A floor robot's front caster swivels in this bush. The owner pulls the caster out by hand to remove hair, bush included, and clicks it back. Heights are from the floor, on the swivel axis.
- The steel stem is 4.0 across.
- The carrier turns against the bush from below, with a face 8.4 across at 23.7. A clip on the stem turns just above 42.0.
- The robot's floor has a flat face at 24.9 round a socket. The bore is 8.35 at its mouth and 8.11 at 36.5.
- Above that stand two springy fingers, opposite each other, with barbs 7.2 apart at 37.5 to 38.2.
- Worst load: 18 N upward, 9.5 off the axis.
- No oil, as it would gather dust.
- One per robot, 100,000 a year.

With no oil allowed and steel turning inside, I choose acetal. The off-centre load tips the stem with 18 x 9.5 = 171 N mm, so I use all the height there is: 18.1 mm, which leaves at most about 9.5 N at each end.

A flange 11 mm across fills the 1.2 mm between carrier and floor and takes the thrust. Spread evenly over the carrier's face, 18 N on 37 mm² would be 0.5 MPa. But the stem has 0.3 mm of play at the bush's ends and leans by about 1 degree, so one edge of the face takes the load. Even on 1 mm² that is 18 MPa, and acetal yields at about 60.

The body is 8 mm across, with a neck of 7 for the barbs. The top tapers to 6.6, so it spreads the fingers on the way in. The neck's upper side slopes at about 40 degrees, so a firm pull spreads them again.

A neck cannot be drawn along the axis, so the mould parts along the bush's length. Two side pins form the bore and meet in the middle. It is therefore tightest there, 4.12, and opens to 4.3 at the ends.

CAD program (CadQuery, mm):

```python
"""Caster bush. The stem's long bearing and its thrust face. Its axis is X."""

import math
import cadquery as cq

DRAFT = 0.6
LEAD_IN = 0.3  # chamfer at the mouth of a seat
FLARE = 3  # default angle of lean(), in degrees; the bush itself uses DRAFT
CARRIER_Z = (10.5, 21.8, 23.7)
DOME_Z = 24.9
STEM_D = 4
SWIVEL_D, SWIVEL_FLANGE_D, SWIVEL_NECK_D, SWIVEL_NECK_Z, SWIVEL_TOP = 8, 11, 7, (37, 39), 41.8  # the stem's bush


def lean(height, angle=FLARE):
    """How far a wall at that draft moves over a height."""
    return height * math.tan(math.radians(angle))


low, (neck_low, neck_top), r, neck = CARRIER_Z[2], SWIVEL_NECK_Z, SWIVEL_D / 2, SWIVEL_NECK_D / 2
middle, bore = (low + SWIVEL_TOP) / 2, STEM_D / 2 + 0.06
mouth = bore + lean(middle - low, DRAFT)
bush = (
    cq.Workplane("XY")
    .polyline([
        (low, mouth + LEAD_IN), (low, SWIVEL_FLANGE_D / 2 - 0.05), (DOME_Z, SWIVEL_FLANGE_D / 2), (DOME_Z, r),
        (neck_low, r), (neck_low + 0.4, neck), (neck_top - 0.7, neck), (neck_top - 0.1, r),
        (neck_top + 0.6, r), (SWIVEL_TOP, neck - 0.2), (SWIVEL_TOP, mouth), (middle, bore), (low + LEAD_IN, mouth),
    ])
    .close()
    .revolve(360, (0, 0, 0), (1, 0, 0))
)

result = bush
```
